This bracket holds a stereo camera beside the hand of a robot arm. It stands on a flat seat, in a slot 14.2 mm high, milled 1.5 mm deep into a round collar of 58 mm so that it runs out 9.2 mm to each side, with two M2.5 threads 10.8 mm apart along the slot and a 4.5 mm cable hole midway between them.

Measured out from that seat, the camera's carrier plate begins at 9 mm with a tongue 20 mm wide and 11 mm high. At 20.5 mm the tongue has two M2 threads in each side, 6.6 mm apart. The camera's lead runs back through the tongue to the cable hole. Camera and plate weigh about 0.1 kg, with the camera centred 58.5 mm out; its body is 90 mm wide and starts at 45.5 mm. The view must not shift when the arm stops hard or is wiped down. Make 1,000 a year.

The weight is small: 0.1 kg at 58.5 mm is under 0.06 N m. What counts is that the camera cannot turn, so I mill a one-piece fork from 6061-T6.

The foot is 14 mm high and fits the slot with 0.2 mm of play. It is 5 mm thick and leaves 4 mm before the tongue begins, room for the heads of the two M2.5 screws. Between them a 4.5 mm hole lets the lead through.

Over the seat's 18.4 mm that play lets the foot turn 0.6° either way, and without a bond only the grip of the M2.5 screws would stop it. At 700 N each and a friction of 0.15 they hold 2 x 700 x 0.15 x 5.4 mm = 1.1 N m, or 25 N at the end of the camera, 45 mm to the side. A firm wipe can pass that and shift the view, so I have the foot bedded in epoxy when it is screwed down, with both faces roughened and degreased: 230 mm² at 5 MPa and a mean radius of 6 mm hold about 7 N m, or 150 N at the end of the camera. The epoxy is kept out of the cable hole, so the lead stays free and the camera still comes off by its M2 screws.

Two prongs 3 mm thick grip the tongue across a 20 mm gap, so the fork is 26 mm wide. Each prong has two countersunk M2 holes. With two screws a side the angle is fixed by the holes and does not rely on clamping; the price is that the camera cannot be tilted.

The prongs end in a 7 mm radius, 27.5 mm from the seat and well short of the camera.

The part in build123d (millimetres):

```python
"""Camera clevis. Its seat is the plane Y = -27.5, with the middle at X = 0, Z = 16; the fork points toward -Y."""

from types import SimpleNamespace
from build123d import *

class Sizes(SimpleNamespace):
    __hash__ = object.__hash__


CLEARANCE = {2: 2.2, 2.5: 2.7, 3: 3.2, 4: 4.3}
SUNK_HEAD = 2.24
SUNK_BY = 0.1
CLEVIS_Z, CLEVIS_H, CLEVIS_W, CLEVIS_GAP, CLEVIS_SEAT, CLEVIS_BASE, CLEVIS_EYE, DUCT = 16, 14, 26, 20, 27.5, 5, 48, 4.5
CLEVIS_SCREW_X, TILT_SCREW_Z = 5.4, 3.3
OVER = Rot(180, 0, 0)


def steps(z, *rows):
    """Corners (radius, z) of a stepped face that runs down from z; a row is (diameter, z at its end), or a cone (diameter, z, diameter there)."""
    corners = []
    for d, end, *cone in rows:
        corners += [c for c in ((d / 2, z), ((cone or [d])[0] / 2, end)) if c not in corners]
        z = end
    return corners


def half_section(corners, at=Location()):
    return Face(Wire.make_polygon([(r, 0, z) for r, z in corners])).moved(at)


def spin(corners, at=Location(), mode=Mode.ADD):
    revolve(half_section(corners, at), Axis(at), mode=mode)


def plain(places, d, depth, **more):
    return Sizes(**{"places": places, "d": d, "depth": depth, "tap": 0, "sink": 0, "ream": 0, **more})


def sunk(places, m, depth):
    return plain(places, CLEARANCE[m], depth + 0.5, sink=round(SUNK_HEAD * m + 2 * SUNK_BY, 2))


def drill(*patterns):
    for h in patterns:
        d = h.ream or h.d
        wall = steps(0, (h.tap, -h.tap_depth), (d, -h.depth)) if h.tap else steps(0.02, (h.sink + 0.04, (d - h.sink) / 2, d), (d, -h.depth)) if h.sink else steps(0, (d, -h.depth))
        for place in h.places:
            spin([(0, 0.2), (wall[0][0], 0.2), *wall, (0, -h.depth - 0.3 * d)], place, Mode.SUBTRACT)


CLEVIS_FOOT = Pos(0, -CLEVIS_SEAT, CLEVIS_Z) * Rot(90, 0, 0)  # bedded in epoxy on the collar, so that it cannot turn in the slot


def clevis_screws(height):
    return [CLEVIS_FOOT * Pos(side * CLEVIS_SCREW_X, 0, height) for side in (-1, 1)]


def tilt_screws(x):
    return [Pos(side * x, -CLEVIS_EYE, CLEVIS_Z + z) * Rot(0, side * 90, 0) for side in (-1, 1) for z in (-TILT_SCREW_Z, TILT_SCREW_Z)]


def camera_clevis_outline():
    """Seen along X: Y across, Z up."""
    with BuildSketch() as side:
        with Locations((-CLEVIS_EYE, CLEVIS_Z)):
            Circle(CLEVIS_H / 2)
            Rectangle(CLEVIS_EYE - CLEVIS_SEAT, CLEVIS_H, align=(Align.MIN, Align.CENTER))
    return side.sketch


def camera_clevis_gap():
    with BuildSketch() as gap:
        with Locations((0, -CLEVIS_SEAT - CLEVIS_BASE)):
            Rectangle(CLEVIS_GAP, CLEVIS_EYE, align=(Align.CENTER, Align.MAX))
    return gap.sketch


def camera_clevis_holes():
    return sunk(tilt_screws(CLEVIS_W / 2), 2, (CLEVIS_W - CLEVIS_GAP) / 2), plain(clevis_screws(CLEVIS_BASE), CLEARANCE[2.5], CLEVIS_BASE + 0.5), plain([CLEVIS_FOOT * OVER], DUCT, CLEVIS_BASE + 0.5)


with BuildPart() as clevis:
    extrude(Plane.YZ * camera_clevis_outline(), CLEVIS_W / 2, both=True)
    extrude(camera_clevis_gap(), 2 * CLEVIS_Z, mode=Mode.SUBTRACT)
    drill(*camera_clevis_holes())

result = clevis.part
```
